The inner length of a drone's arm, between the body and a folding joint. Distances are from the vehicle's centre.

- Body clamp: 30 mm bore, from 64 to 96 mm, with a 2.5 mm dowel from below at 80 mm.
- Saddle and cap: 30 mm seat, from 132 to 176 mm.
- Joint sleeve: 30.1 mm bore from 176 mm to its floor at 225 mm, bonded on, with a 2.5 mm dowel from below at 217 mm.
- The joint's hinge must stand upright, or the rotors lean.
- A 10 mm bundle of wires runs inside.
- Load: 78 N upwards, 495 mm from the centre, at full thrust. The saddle's middle, at 162 mm, takes the lift; the body clamp may have to take all the bending.
- Made 80 times a year.

Bending is greatest between the saddle's middle and the body clamp: at most 78 N x 0.333 m = 26 N m. A 30 mm aluminium tube with a 1 mm wall has a section modulus of 639 mm³, so it sees 41 MPa. At the outer dowel hole the plain stress is 34 MPa. Even three times that at the hole's edge is about 100 MPa, far below 6061-T6's yield, and the bonded sleeve shares it. The tube weighs about 40 g.

It is sawn from stock to 161 mm, which runs from the clamp's inner face to the sleeve's floor, and anodised.

The only other work is two 2.53 mm holes through the lower wall, 16 and 153 mm from the inner end. They set the hinge's angle to the body, so both are reamed in one jig without moving the tube. The bore stays 28 mm, with ample room for the wires.

The part in build123d (millimetres):

```python
"""Root tube. Origin on its axis at the inner end, 64 mm from the vehicle's centre; x points outward and z up."""

from build123d import *

TUBE_WALL = 1
ARM_D = 30
ROOT_TUBE_FROM = 64
FOLD_R = 237
SLEEVE_FLOOR = 12
KEY_HOLE = 2.53
ROOT_KEY_X = -20
ROOT_TUBE_L = FOLD_R - SLEEVE_FLOOR - ROOT_TUBE_FROM
HALF_R = 80
DOWN = (Align.CENTER, Align.CENTER, Align.MAX)


def tube(d, length, plane=Plane.XY, wall=TUBE_WALL):
    with BuildPart() as part:
        with BuildSketch(plane):
            Circle(d / 2)
            Circle(d / 2 - wall, mode=Mode.SUBTRACT)
        extrude(amount=length)
    return part.part


ROOT_TUBE_KEYS = [HALF_R - ROOT_TUBE_FROM, FOLD_R + ROOT_KEY_X - ROOT_TUBE_FROM]

with BuildPart() as part:
    add(tube(ARM_D, ROOT_TUBE_L, Plane.YZ))
    with Locations(*[(x, 0) for x in ROOT_TUBE_KEYS]):
        Cylinder(KEY_HOLE / 2, ARM_D, align=DOWN, mode=Mode.SUBTRACT)

result = part.part
```
